- Takes a 5 mm hexagon key, by which a transfer switch is turned by hand when its automatics fail.
- It sits in a coupling of glass-filled polyamide, which insulates it and passes its torque on.
- Datum: the coupling's inner floor, z 0, on the axis of rotation. Plastic surrounds the socket up to z 6.5.
- The coupling is 22.8 mm in diameter there, and needs 2 mm of plastic round the socket.
- The housing in front has a 14.4 mm hole from z 7 to 9, in which the socket turns. It should stand a little proud, to be found easily.
- Load: 8 N m in either direction. A pull on the key must not draw the socket out.
- Indoors, touched by hand, seldom used.
- One in each switch, 20,000 a year.

A 5 mm key at 8 N m loads each of the six flats beside a corner, at a lever of about 1 mm, with roughly 8,000 / (6 x 1) = 1,300 N. On half a flat, 1.4 mm, and 7 mm of engaged depth that is some 130 MPa, which would crush a plastic hexagon. The socket is therefore bolt steel, quenched and tempered, with nickel on the surface that people touch.

Outside, the torque has to pass into plastic. A hexagon 16 mm across flats and 5 mm high spreads it to about 8,000 / (6 x 3.1 x 4.6 x 5) = 19 MPa. Its corners measure 18.5 mm, which leaves the coupling its 2 mm of wall. The neck above is only 14 mm, so plastic closes over the hexagon's shoulder and holds it against a pull. The same 14 mm turns in the housing's hole with 0.2 mm all round.

The socket is 10.5 mm high and stands 1.5 mm proud. A dish 2 mm deep narrows from 12 to 7.2 mm and leads the key into the 5.1 mm hexagon. Cold heading forms the outside and the blind hexagon without cutting.

The part in FreeCAD (millimetres):

```python
"""Key socket. The coupling's inner floor, z 0 in the brief, lies at z 55 here."""

import math

import FreeCAD as App
import Part
from FreeCAD import Vector

GAP = 0.1
HEX_KEY = 5
SOCKET_D = 14
SOCKET_TOP = 65.5
SOCKET_RIM = 1
SOCKET_DISH = (7.2, 2)
COUPLING_HEX = 16
SOCKET_FOOT_Z = (55, 60)
SOCKET_DEEP = 9


def hexagon(across_flats):
    r = across_flats / 2 / math.cos(math.radians(30))
    corners = [Vector(r * math.cos(math.radians(a)), r * math.sin(math.radians(a)), 0) for a in range(0, 360, 60)]
    return Part.Face(Part.makePolygon(corners + corners[:1]))


def prism(sketch, start, end):
    """Straight extrusion between two offsets of a plane."""
    return sketch.translated(Vector(0, 0, start)).extrude(Vector(0, 0, end - start))


def socket_head():
    neck, top, r, (floor_d, deep) = SOCKET_FOOT_Z[1], SOCKET_TOP, SOCKET_D / 2, SOCKET_DISH
    body = Part.makeCylinder(r, top - 0.4 - neck, Vector(0, 0, neck))
    chamfer = Part.makeCone(r, r - 0.4, 0.4, Vector(0, 0, top - 0.4))
    dish = Part.makeCone(floor_d / 2, r - SOCKET_RIM, deep, Vector(0, 0, top - deep))
    return body.fuse(chamfer).cut(dish)


socket = socket_head().fuse(prism(hexagon(COUPLING_HEX), *SOCKET_FOOT_Z))
socket = socket.cut(prism(hexagon(HEX_KEY + GAP), SOCKET_TOP - SOCKET_DEEP, SOCKET_TOP))  # for the ISO 2936 key 5

result = socket.removeSplitter()
Part.show(result)
```
